Between a gripper's crank plate and the rod end that pushes it there is a gap of 9.0 mm, which has to be filled by a separate part.

The two are held together by a 12 mm pin with an M8 thread and lock nut, which clamps crank, filler and ball into one stack. The rod end's ball is 16 mm wide and its flat face is about 14 mm across. The housing round the ball is 12 mm wide and 32 mm in diameter, and must be free to tilt a little. The cylinder pushes with 2.2 kN across the pin.

The place is under a hood, in cement dust. The makers need 200 a year.

This is a plain ring, 9.0 mm long, that passes the nut's clamping force from the ball to the crank. Its length keeps the rod end in line with its cylinder, so both faces are turned square.

The bore is 12.2 mm and slips over the pin. Outside it measures 17 mm: more than the ball's flat, so the ball is supported out to the edge of its flat, and far less than the housing's 32 mm. The ball stands 2 mm proud of its housing, and that gap stays open for tilting. The ring's section is 110 mm².

It only sees pressure. Free-cutting steel turns fastest from bar and comes off the lathe ready for plating, with 0.3 mm chamfers. Zinc plating keeps rust out of the joint.

The part in FreeCAD (millimetres):

```python
"""Crank spacer."""

import FreeCAD as App
import Part
from FreeCAD import Vector

T10 = 9.53
SMALL_PIN_D = 12
ROD_END = {20: (50, 18, 25, 77, 27.5, 34, 10), 16: (42, 15, 21, 64, 22, 27, 8), 12: (32, 12, 16, 50, 17.5, 22, 6)}
WEB_Y = (-77.5, 125)
GRIP_Y = -104
bore = SMALL_PIN_D + 0.2
outside = 17
length = WEB_Y[0] - T10 - GRIP_Y - ROD_END[SMALL_PIN_D][2] / 2
edge = 0.3

sleeve = Part.makeCylinder(outside / 2, length)
sleeve = sleeve.cut(Part.makeCylinder(bore / 2, length + 2, Vector(0, 0, -1)))
if edge:
    sleeve = sleeve.makeChamfer(edge, [e for e in sleeve.Edges if isinstance(e.Curve, Part.Circle)])

result = sleeve
Part.show(result)
```
